- Carries a 24 kg robot arm on top of four posts, outdoors.
- Datum: centre of the upper face; angles from the axis that points to the trees.
- Posts: 16 mm across, on a 218 mm square, each held by an M8 screw from above.
- Arm foot: 170 mm disc, open underneath, with four M8 screws on a 148 mm circle at 65°, 155°, 245° and 335°. The foot's flange is 18 mm thick and its screws are 30 long.
- A 6 mm locating pin on the same circle at −47.5°.
- The arm's joints give up to 200 N m in any direction.
- The arm must go on and off with one tool, from above.
- Water that gets into the foot must run out.
- 20 a year.

Since the foot's screws are worked from above alone, the plate itself must hold their thread. A 12 mm plate of 6061-T6 takes the last 12 mm of each M8 × 30 screw, one and a half diameters. If 200 N m tips the arm over one screw, the opposite one is pulled with 200 / 0.148 = 1,350 N.

Bending is mild. One corner post then carries about 650 N, 69 mm outside the foot's edge, which makes about 10 MPa in the plate.

The outline is a 250 mm square, laser-cut. The holes are drilled before the plate is tumbled: four of 9 mm for the posts, four tapped M8, and one reamed to 5.97 mm for the pin. A 6 mm hole in the centre drains the foot. Two 12 mm holes lie on the centre line, 216 mm apart.

The model, in FreeCAD:

```python
"""Stand top. The origin is the centre of its lower face; the brief's datum, on the upper face, lies at z = 12. X points to the trees."""

import math
import FreeCAD as App
import Part
from FreeCAD import Vector

CLEAR = {3: 3.4, 4: 4.5, 5: 5.5, 6: 6.6, 8: 9, 10: 11, 12: 13.5}
FOOT_CIRCLE = 148
STAND = 250
STAND_TOP = 12
STAND_POSTS = 218
STAND_SPARE_HOLES = (12, 216)
FOOT_DRAIN = 6


def polar(r, angle, z=0):
    return Vector(r * math.cos(math.radians(angle)), r * math.sin(math.radians(angle)), z)


def spaced(count):
    """Even angles, half a step off the X axis."""
    return [(k + 0.5) * 360 / count for k in range(count)]


def square(x):
    return [Vector(a * x / 2, b * x / 2, 0) for a, b in ((1, 1), (-1, 1), (-1, -1), (1, -1))]


def drilled(at, d):
    """A cutter right through the plate."""
    return Part.makeCylinder(d / 2, STAND_TOP + 2, at - Vector(0, 0, 1))


FOOT_SCREWS = [polar(FOOT_CIRCLE / 2, a) for a in spaced(4)]
FOOT_PIN = polar(FOOT_CIRCLE / 2, -67.5)

FOOT_TURN = 20  # the arm's foot is turned so far, so that the cable plug in its side points a little toward the trees
turn = App.Rotation(Vector(0, 0, 1), FOOT_TURN)
STAND_TOP_HOLES = [*(drilled(turn.multVec(at), 8) for at in FOOT_SCREWS),  # M8, threaded right through
                   drilled(turn.multVec(FOOT_PIN), 5.97),  # reamed
                   *(drilled(at, CLEAR[8]) for at in square(STAND_POSTS)),
                   *(drilled(Vector(side * STAND_SPARE_HOLES[1] / 2, 0, 0), STAND_SPARE_HOLES[0]) for side in (-1, 1)),
                   drilled(Vector(0, 0, 0), FOOT_DRAIN)]

piece = Part.makeBox(STAND, STAND, STAND_TOP, Vector(-STAND / 2, -STAND / 2, 0))
corners = [e for e in piece.Edges if e.BoundBox.ZLength > STAND_TOP / 2]
piece = piece.makeFillet(2, corners)

result = piece.cut(STAND_TOP_HOLES)
Part.show(result)
```
